Front door of a vacuum chamber. Positions are from the opening's centre, seen from outside; depths are from the sealing face.

1. Seal a 250 × 190 mm opening in a flat flange of 296 × 236 mm against 0.1 MPa. Inside is oxygen plasma.
2. Carry a glass disc, 90 × 8 mm, with a 66 mm view. Its retaining ring has four M4 threads on a 114 mm circle at 45°, screwed from inside. These threads are blind, and round each the ring's face holds a 6 × 1.5 mm O-ring, which seals the screw's hole at the door's outer face.
3. Outer face: hinges on M4, 140.75 mm left, 63 and 97 mm above and below; handle on M5, 135 mm right, 64 mm above and below.
4. Lower edge, 100 mm right: a catch plate 22 mm wide, 5 mm high, at depth 0.5 to 18.3 mm, on two M3 screws 12 mm apart at depth 14.5 mm.
5. Left edge, 80 mm below: M4 for an earth lead.
6. Neighbours stand 153.5 mm left and 123.5 mm below. The left one has a rebate 8 mm deep for the earth lead and its screw head, from 95 mm above to 95 mm below and out to depth 15 mm. The left edge closes first.
7. 200 yearly.

Seal groove, window seat and threads all need true positions, so the door is milled from 6061-T6 plate, 306 × 246 × 20 mm, and anodised.

Strength does not set the thickness. A solid plate this size sees about 4 MPa, and even several times that round the view hole is harmless. The handle's threads do: they lie over the seal groove, and their blind holes are 12.7 mm deep. With a 4.3 mm groove, 3 mm of metal remains between them, so these holes cannot leak.

The groove runs on 270 × 210 mm and takes a 5.7 mm cord at 25% squeeze. Its dovetail sides keep the cord in when the door is open.

The window sits in a 91 mm recess over its own 3 mm O-ring, which at 25% squeeze carries the glass 0.5 mm off the metal. The retaining ring's screw heads are sunk 4.5 mm into the inner face.

Along the hinge edge, a strip 10 mm wide is cut back 1.5 mm, so the seal touches before the metal. A notch in the lower edge takes the catch plate.

The model, in CadQuery:

```python
"""Door."""

from math import radians, tan
import cadquery as cq

DOOR_X = 207
DOOR_W = 306
DOOR_H = 246
DOOR_T = 20
DOOR_EDGE = 0.8
DOOR_GAP = 0.5
HEEL_W, HEEL_DEPTH = 10, 1.5  # relieves the hinge edge, so that the ring meets the flange first
HINGE_X = DOOR_X - DOOR_W / 2 - DOOR_GAP / 2
DOOR_EARTH_V = -80
HINGE_RISE = 80
HINGE_HOLE_U = 12.5
HINGE_HOLE_V = 17
HINGE_HOLE_VS = [s * HINGE_RISE + t * HINGE_HOLE_V for s in (-1, 1) for t in (-1, 1)]
HANDLE_U = 135
HANDLE_CENTRES = 128
SEAL_W = 270
SEAL_H = 210
SEAL_R = 20
DOVETAIL_W, DOVETAIL_DEPTH, DOVETAIL_ANGLE, DOVETAIL_ENTRY_D = 10, 4.3, 60, 10.5
SIGHT_D = 66
WINDOW_SEAT_D = 91
WINDOW_SEAT = 6.5
WINDOW_LIFT = 0.5
WINDOW_Z = DOOR_T - WINDOW_SEAT + WINDOW_LIFT
WINDOW_RING = (72, 3)
BEZEL_CIRCLE = 114
BEZEL_SINK = (8, 4.5)
REST_X = 307
STRIKER_W = 22
STRIKER_H = 5
STRIKER_SCREWS, NOTCH_DEPTH, NOTCH_R, EDGE_TAP = [(-6, 14.5), (6, 14.5)], 18.5, 4.5, 9
PITCH = {3: 0.5, 4: 0.7, 5: 0.8, 6: 1, 12: 1.75}
CLEAR = {3: 3.4, 4: 4.5, 5: 5.5, 6: 6.6, 8: 9, 10: 10.5, 12: 12.5}
DRILL_POINT = 140
SQUEEZE, GROOVE_RATIO = 0.25, 1.3  # O-rings in face grooves


def tapped(d, depth, places):
    """A blind thread, with its core hole three pitches deeper."""
    core = (d - PITCH[d]) / 2
    bottom = depth + 3 * PITCH[d]
    tip = core / tan(radians(DRILL_POINT / 2))
    drill = (
        cq.Workplane("XZ")
        .polyline([(0, 0), (d / 2, 0), (d / 2, -depth), (core, -depth), (core, -bottom), (0, -bottom - tip)])
        .close()
        .revolve(360, (0, 0, 0), (0, 1, 0))
        .val()
    )
    return places.eachpoint(lambda loc: drill.moved(loc), True)


def groove_depth(ring):
    return ring[1] * (1 - SQUEEZE)


def groove_outside(ring):
    return ring[0] + 2 * ring[1] * GROOVE_RATIO


def ring_groove(ring, face):
    """A face groove for vacuum: the ring hugs its inner wall."""
    return (
        cq.Workplane("XY", origin=(0, 0, face))
        .circle(groove_outside(ring) / 2)
        .circle(ring[0] / 2)
        .extrude(-groove_depth(ring))
    )


def dovetail_mouth(width, depth):
    return width - 2 * depth / tan(radians(DOVETAIL_ANGLE))


def dovetail_wall(side):
    grow = side * dovetail_mouth(DOVETAIL_W, DOVETAIL_DEPTH)
    outline = cq.Sketch().rect(SEAL_W + grow, SEAL_H + grow).vertices().fillet(SEAL_R + grow / 2)
    return cq.Workplane("XY").placeSketch(outline).extrude(DOVETAIL_DEPTH, taper=side * (DOVETAIL_ANGLE - 90))


notch = STRIKER_H - DOOR_H / 2
dovetail = dovetail_wall(1).cut(dovetail_wall(-1))

part = (
    cq.Workplane("XY")
    .box(DOOR_W, DOOR_H, DOOR_T, centered=(True, True, False))
    .faces(">Z")
    .edges()
    .chamfer(DOOR_EDGE)
    .cut(dovetail)
    .cut(cq.Workplane("XY").center(0, -SEAL_H / 2).circle(DOVETAIL_ENTRY_D / 2).extrude(DOVETAIL_DEPTH))
)

# Window and bezel
bezel = cq.Workplane("XY").polarArray(BEZEL_CIRCLE / 2, 45, 360, 4)
part = (
    part.cut(cq.Workplane("XY").circle(SIGHT_D / 2).extrude(DOOR_T))
    .cut(cq.Workplane("XY", origin=(0, 0, DOOR_T)).circle(WINDOW_SEAT_D / 2).extrude(-WINDOW_SEAT))
    .cut(ring_groove(WINDOW_RING, WINDOW_Z))
    .cut(bezel.circle(CLEAR[4] / 2).extrude(DOOR_T))
    .cut(bezel.circle(BEZEL_SINK[0] / 2).extrude(BEZEL_SINK[1]))
)

# Hinge and handle threads
top = cq.Workplane("XY", origin=(0, 0, DOOR_T))
part = part.cut(
    tapped(4, 9, top.pushPoints([(HINGE_X + HINGE_HOLE_U - DOOR_X, v) for v in HINGE_HOLE_VS]))
).cut(
    tapped(5, 9.5, top.pushPoints([(HANDLE_U, s * HANDLE_CENTRES / 2) for s in (-1, 1)]))
)

# Heel relief and striker notch
heel = (
    cq.Workplane("XY")
    .box(2 * HEEL_W, DOOR_H, HEEL_DEPTH, centered=(True, True, False))
    .translate((-DOOR_W / 2, 0, 0))
)
striker = (
    cq.Workplane("XY")
    .box(STRIKER_W + 2 * NOTCH_R, 4 * STRIKER_H, NOTCH_DEPTH, centered=(True, True, False))
    .edges("|Z")
    .fillet(NOTCH_R)
    .translate((REST_X - DOOR_X, -DOOR_H / 2 - STRIKER_H, 0))
)
part = part.cut(heel).cut(striker)

# Threads in the edges
striker_screws = cq.Workplane("XZ", origin=(REST_X - DOOR_X, notch, 0)).pushPoints(STRIKER_SCREWS)
earth = cq.Workplane("ZY", origin=(-DOOR_W / 2, 0, 0)).pushPoints([(DOOR_T / 2, DOOR_EARTH_V)])
part = part.cut(tapped(3, EDGE_TAP, striker_screws)).cut(tapped(4, EDGE_TAP, earth))

result = part
```
